Four suction posts of a palletising gripper stand under corner blocks. Beams join the blocks into a frame and pipe the posts' air. This beam runs along the rear.

Datum: middle of the beam's section, 15 mm above the blocks' undersides; y points out of the frame, z up.
- It fills the 319 mm between two flat block faces, each 40 mm wide and 31 mm high.
- At each end an M8 screw enters 14 mm at y 9.5, z −5, and a 5 mm dowel sits at y 11, z 8.5.
- Two 4 mm air lines run end to end at y −12, z ±8, at 6.5 bar. O-rings in 8.2 mm block seats seal on the end faces.
- From below, an M5 screw enters 7 mm at y 0, 6.5 mm from each end.
- Two 204 mm beams of the frame need the same end screws, dowels and air lines turned over, plus a 7 mm vacuum line at y −1, z 0.
- Low mass matters. 60 a year.

The air lines decide the process. A 4 mm hole through 319 mm is 80 diameters deep, slow to drill and apt to wander. Extruded in 6063-T6, the lines are simply part of the section.

One 38 x 30 mm section can serve the frame's shorter beams too, so it also has their 7 mm vacuum line, which this beam doesn't use. The tapping holes for the M8 screws and the pilot holes for the dowels are in the die as well. What remains is to cut to length, face the ends flat for the O-rings, drill for the M5 screws, tap and ream.

Strength isn't the limit, so a 270 mm pocket is milled from below. It leaves a 2.5 mm top and a 5 mm outer wall. The inner wall stays 11.5 mm thick because the air lines run in it, with 2.5 mm between them and the pocket. The last 24.5 mm at each end stay unpocketed for the threads and dowels.

CAD program (CadQuery, mm):

```python
"""Rear beam."""

import math
import cadquery as cq

POST_X = 187.5
BEAM_W = 38
BEAM_H = 30
BEAM_R = 2
BLOCK_IN = 28
LONG_BEAM_L = 2 * (POST_X - BLOCK_IN)
END_SCREW, END_DOWEL = (9.5, 5), (11, -8.5)
LONG_SCREW, LONG_DOWEL = [(u, -v) for u, v in (END_SCREW, END_DOWEL)]  # the same extrusion turned over, so the two screws pass each other in the block
VACUUM_WAY, DOWN_WAY, UP_WAY = (-1, 0), (-12, -8), (-12, 8)  # vacuum, posts down, posts up
VACUUM_D = 7
AIR_D = 4
LONG_POCKET = (270, -7.5, 14)
BEAM_FLOOR = 2.5
GUSSET_SCREW = 11.5
BARREL_W = 46
PITCH = {5: 0.8, 8: 1.25}
DRILL_POINT = math.tan(math.radians(20))
LEAD_IN = 0.4
TIGHT = -0.02


def thread_depth(d, screw):
    """Depth of a thread for a screw that goes in so far."""
    return screw + 1.5 * PITCH[d] + 0.1


def beam_section(screw, dowel):
    """One extrusion for all four beams: x points out of the frame."""
    section = cq.Sketch().rect(BEAM_W, BEAM_H).vertices().fillet(BEAM_R).reset()
    for at, d in [(screw, 6.8), (dowel, 4.6), (DOWN_WAY, AIR_D), (UP_WAY, AIR_D), (VACUUM_WAY, VACUUM_D)]:
        section = section.push([at]).circle(d / 2, mode="s").reset()
    return section


def screw_hole():
    """M8 thread in the end of the beam, along its extruded core hole."""
    return (
        cq.Workplane("YZ", origin=(LONG_BEAM_L / 2, *LONG_SCREW))
        .circle(8 / 2)
        .extrude(-thread_depth(8, 14))
    )


def dowel_hole():
    """Reamed hole in the end of the beam, with a lead-in and the drill ahead of the reamer."""
    r, depth = (5 + TIGHT) / 2, 9
    drill_r, drill_depth = 4.8 / 2, depth + 0.7
    return (
        cq.Workplane("XY", origin=(LONG_BEAM_L / 2, *LONG_DOWEL))
        .polyline([
            (0, 0),
            (0, r + LEAD_IN),
            (-LEAD_IN, r),
            (-depth, r),
            (-depth, drill_r),
            (-drill_depth, drill_r),
            (-drill_depth - drill_r * DRILL_POINT, 0),
        ])
        .close()
        .revolve(360, (0, 0, 0), (1, 0, 0))
    )


def gusset_hole():
    """M5 thread from below, with the drill ahead of the tap."""
    r, depth = 5 / 2, thread_depth(5, 7)
    drill_r, drill_depth = 4.2 / 2, depth + 1.5 * PITCH[5] + 0.2
    return (
        cq.Workplane("XZ", origin=(POST_X - BARREL_W / 2 - GUSSET_SCREW, 0, -BEAM_H / 2))
        .polyline([
            (0, 0),
            (r, 0),
            (r, depth),
            (drill_r, depth),
            (drill_r, drill_depth),
            (0, drill_depth + drill_r * DRILL_POINT),
        ])
        .close()
        .revolve(360, (0, 0, 0), (0, 1, 0))
    )


# Beams lie along x, with +y out of the frame.
bar = (
    cq.Workplane("YZ")
    .placeSketch(beam_section(LONG_SCREW, LONG_DOWEL))
    .extrude(LONG_BEAM_L / 2, both=True)
)

pocket_l, inner, outer = LONG_POCKET
pocket = (
    cq.Workplane("XY", origin=(0, (inner + outer) / 2, -BEAM_H / 2))
    .rect(pocket_l, outer - inner)
    .extrude(BEAM_H - BEAM_FLOOR)
    .edges("|Z")
    .fillet(0.45 * (outer - inner))
)
bar = bar.cut(pocket)

for hole in (screw_hole(), dowel_hole(), gusset_hole()):
    bar = bar.cut(hole).cut(hole.mirror("YZ"))

result = bar
```
